In a robot gripper, each finger hangs on two levers. This is the outer one, between a driven crank and the finger. Origin at the crank's pin, gripper open:
- Crank: 12 mm thick, its eye 5.5 mm in radius, running off toward −x with a flat flank at y = 5.5. The bar must rest on that flank as a stop, and be free to fold away from it by 12° or more.
- Finger pin at x = 6.1, y = 43; the finger's eye is also 12 mm thick, 5.5 mm in radius.
- Both pins are 4 mm, 28 long, and turn in the neighbours' bushes, so this part holds them.
- Worst load, gripping with the fingertips: 850 N at the finger pin and 11 N m onto the stop.
- Hands and work touch it.
- 4,000 a year.

Both neighbours are 12 mm thick and the pins must be held outside them, so the bar is a fork at each end with slots of 12.3 mm. At 27 mm wide it has cheeks of 7.35 mm, which grip the pins in 3.98 mm holes.

The stop is the floor of the crank's fork. It bears only from 14 mm outward, on a heel that reaches over the flank; a long lever keeps the force down, 11 / 0.016 = 690 N, and makes the finger's angle less sensitive to errors. Nearer the pin the floor is cut 0.6 mm deeper, so the crank's eye turns freely.

Between the forks the bar is solid, with a hollow throat that leaves about 9.6 mm. Rather more than half the moment arrives there, and 6.5 N m on 27 × 9.6 mm gives 16 MPa. 6061-T6 is ample, milled from the side and then slotted. The long edges are rounded 1.5 mm for the hands, and the part is anodised.

The part in FreeCAD (millimetres):

```python
"""Outer bar. It lies as in the open gripper. Between its cheeks the heel bears on the crank's flank, 14 to 18 from the pin."""

import math
import FreeCAD as App
import Part
from FreeCAD import Vector

PIN_EDGE = 0.3


def polar(r, angle):
    return r * math.cos(math.radians(angle)), r * math.sin(math.radians(angle))


BAR_ARM = Vector(6.1, 43, 0)
EYE_R = 5.5
BAR_R = 6
FORK_GAP = 12.3
BAR_W = 27
BAR_ROUND = 1.5
FINGER_FORK = 9.5
PIVOT_PIN = 4
BAR_HEEL = (-15.5, 7, 3)
BAR_THROAT = (-13, 23, -12.5)
FORK_RELIEF, HEEL_LAND = 0.6, 14  # from there on, the floor of the outer bar's fork is its stop on the crank
MILL_R = 3.1


def heading(v):
    return math.degrees(math.atan2(v.y, v.x))


def pivot_hole(d, thickness):
    """Through a piece that lies evenly about z = 0, with a lead-in at each end."""
    r = d / 2
    hole = Part.makeCylinder(r, thickness, Vector(0, 0, -thickness / 2))
    top = Part.makeCone(r, r + PIN_EDGE, PIN_EDGE, Vector(0, 0, thickness / 2 - PIN_EDGE))
    bottom = Part.makeCone(r + PIN_EDGE, r, PIN_EDGE, Vector(0, 0, -thickness / 2))
    return hole.multiFuse([top, bottom])


def arc_outline(*arcs):
    """Arcs (x, y, radius), anticlockwise and joined by their tangents; a negative radius is hollow."""
    angles = []
    for (ax, ay, ra), (bx, by, rb) in zip(arcs, arcs[1:] + arcs[:1]):
        across = Vector(bx - ax, by - ay, 0)
        angles.append(heading(across) - math.degrees(math.acos((ra - rb) / across.Length)))

    def on_arc(arc, angle):
        x, y, r = arc
        dx, dy = polar(r, angle)
        return Vector(x + dx, y + dy, 0)

    edges = []
    for i, angle in enumerate(angles):
        j = (i + 1) % len(arcs)
        arc, onward = arcs[j], angles[j]
        start, end = on_arc(arcs[i], angle), on_arc(arc, angle)
        sweep = (onward - angle) % 360 if arc[2] > 0 else -((angle - onward) % 360)
        edges.append(Part.LineSegment(start, end).toShape())
        edges.append(Part.Arc(end, on_arc(arc, angle + sweep / 2), on_arc(arc, onward)).toShape())
    return Part.Face(Part.Wire(edges))


BAR_WEB = (EYE_R, BAR_ARM.y - FINGER_FORK)


def bar_outline():
    """A straight back, a heel that reaches over the crank, and a hollow throat."""
    return arc_outline((0, 0, BAR_R), (BAR_ARM.x, BAR_ARM.y, BAR_R), BAR_THROAT, BAR_HEEL)


def fork_relief():
    relief = Part.makeBox(2 * HEEL_LAND, FORK_RELIEF, FORK_GAP, Vector(-HEEL_LAND, BAR_WEB[0], -FORK_GAP / 2))
    corners = [e for e in relief.Edges if e.BoundBox.XLength < 1e-3 and e.BoundBox.ZLength < 1e-3]
    return relief.makeFillet(MILL_R, corners)


reach = BAR_ARM.Length
bar = bar_outline().translated(Vector(0, 0, -BAR_W / 2)).extrude(Vector(0, 0, BAR_W))
rims = [e for e in bar.Edges if abs(abs(e.CenterOfMass.z) - BAR_W / 2) < 1e-4]
bar = bar.makeFillet(BAR_ROUND, rims)
for y in (BAR_WEB[0] - reach, BAR_WEB[1]):
    bar = bar.cut(Part.makeBox(reach, reach, FORK_GAP, Vector(-reach / 2, y, -FORK_GAP / 2)))
bar = bar.cut(fork_relief())
for place in (Vector(0, 0, 0), BAR_ARM):
    bar = bar.cut(pivot_hole(PIVOT_PIN - 0.02, BAR_W).translated(place))

result = bar.removeSplitter()
Part.show(result)
```
